A tensioning screw has to push on the end of a sliding steel channel that carries a track's idler. This part closes the channel's rear end and gives the screw something to push on.

- Channel: 5 mm steel, 60 mm between its flanges, 6 mm inner bend radius. The flanges stand 31 mm above the floor's upper face.
- An M12 screw presses on the part from behind, on the channel's centre line, 21 mm above the floor.
- The floor has 23 mm of solid metal between its rear edge and a slot. The rear clamping bolt in that slot has a round 25 mm spacer standing on the floor, which comes within 16 mm of the rear edge when the channel is furthest forward. The part must stand within those 16 mm.
- Thrust: up to 4,400 N.
- 600 a year, two to each machine. Dirt and water get everywhere.

The thrust has to pass from one point in the middle to the channel around it. A flat plate welded across the channel does this with no machining: 8 mm S235, laser cut.

It is 59.6 mm wide, so it drops between the flanges with 0.2 mm each side and can be welded to both as well as to the floor. The lower corners have a 7 mm radius, which clears the channel's 6 mm bends and lets the plate sit right down. At 31 mm high it ends level with the flanges. Its rear face stands 4 mm in from the floor's rear edge, so its front face, at 12 mm, keeps 4 mm from the spacer.

Suppose the floor's weld gave no help and the plate only spanned the flanges: 4,400 × 59.6 / 4 / (31 × 8² / 6) = 198 MPa, still below yield. A 6 mm plate would reach 352 MPa on the same reckoning.

The part in OpenSCAD (millimetres):

```openscad
// Fork heel. Drawn lying flat: y is the height above the channel's floor, x = 0 is the channel's centre line, and the screw presses on the face at z = 0.

$fn = 96;

IDLER_HUB_W = 36;
SPACER_L = 11.7;
WHEEL_PLAY = 0.3;  // at each side, to slide a wheel into its channel; the bolt draws the walls in
IDLER_SPAN = IDLER_HUB_W + 2 * (SPACER_L + WHEEL_PLAY);  // between the walls
FORK_T = 5;
FORK_LOW = 36;
HEEL_T = 8;

half = IDLER_SPAN / 2 - 0.2;
height = FORK_LOW - FORK_T;
floor_r = FORK_T + 2;
top_r = 2;

module heel() {
    linear_extrude(HEEL_T)
        hull()
            for (side = [-1, 1]) {
                translate([side * (half - floor_r), floor_r]) circle(floor_r);
                translate([side * (half - top_r), height - top_r]) circle(top_r);
            }
}

heel();
```
